The tyre of a hub-motor drive wheel, for a robot that runs in hotel corridors at night and often turns on the spot.

- Axle height: 82.5 mm above the floor.
- It sits on a cast rim that tapers from 128.9 to 128.0 mm across its width.
- Six half-buried round ribs run across the rim on a 132 mm circle. They taper the same way as the rim, from 9.9 to 9.0 mm in diameter.
- Flanges of 144 mm close both sides, 44 mm apart. One is removable.
- Load: about 150 N in normal running, 700 N on a bump.
- Torque: 12 N m at peak, both ways.
- Floors: carpet, stone, lift sills of 8 mm.
- It must run quietly, need no air and be replaceable.
- 4,000 a year.

No air means a solid tyre. Natural rubber, pressed in a shut mould, gives grip and some cushion over sills. The outside is 165 mm, twice the axle's height, and the width fills the 44 mm between the flanges.

The bore is 1 mm smaller than the rim all along its taper, so the tyre is stretched on and sits tight. I don't rely on that for torque. Six grooves fit over the rim's ribs: at peak each carries 12 / 0.066 / 6 = 30 N, on a flank of about 44 × 6.5 mm, or 0.1 MPa. No glue is needed, so a worn tyre can be pulled off once the flange is removed.

Between 18 and 19 mm of rubber covers the rim, and at least 11 mm remains over the ribs under the flat tread. The outer edges are rounded at 9 mm. That leaves a flat tread 26 mm wide, which scrubs less when the robot turns on the spot.

CAD program (OpenSCAD, mm):

```openscad
// Tyre.

$fn = 240;

LEAST_DRAFT = 0.6;  // degrees by which the sides of the rim and its ribs lean
TYRE_D = 165;
TYRE_W = 44;
TYRE_R = 9;
TYRE_STRETCH = 1;
RIM_D = 128;
RIB_D = 9;
RIB_CIRCLE = 132;
RIBS = 6;

half = TYRE_W / 2;
eps = 0.01;

// A round pin across the tyre's width, d wide at the bottom, which widens upwards by its draft.
module pin(d) {
    over = eps * tan(LEAST_DRAFT);
    grow = TYRE_W * tan(LEAST_DRAFT);
    translate([0, 0, -half - eps])
        cylinder(h = TYRE_W + 2 * eps, r1 = d / 2 - over, r2 = d / 2 + grow + over);
}

// The outside of the hub's rim with its ribs, which key the tyre.
module rim_form(less = 0) {
    pin(RIM_D - less);
    for (k = [0 : RIBS - 1])
        rotate([0, 0, (k + 0.5) * 360 / RIBS])
            translate([RIB_CIRCLE / 2, 0, 0])
                pin(RIB_D);
}

// The tyre's section, with its outer corners rounded.
module profile() {
    hull() {
        translate([RIM_D / 2 - 5, -half])
            square([1, TYRE_W]);
        for (side = [-1, 1])
            translate([TYRE_D / 2 - TYRE_R, side * (half - TYRE_R)])
                circle(r = TYRE_R);
    }
}

difference() {
    rotate_extrude()
        profile();
    rim_form(TYRE_STRETCH);
}
```
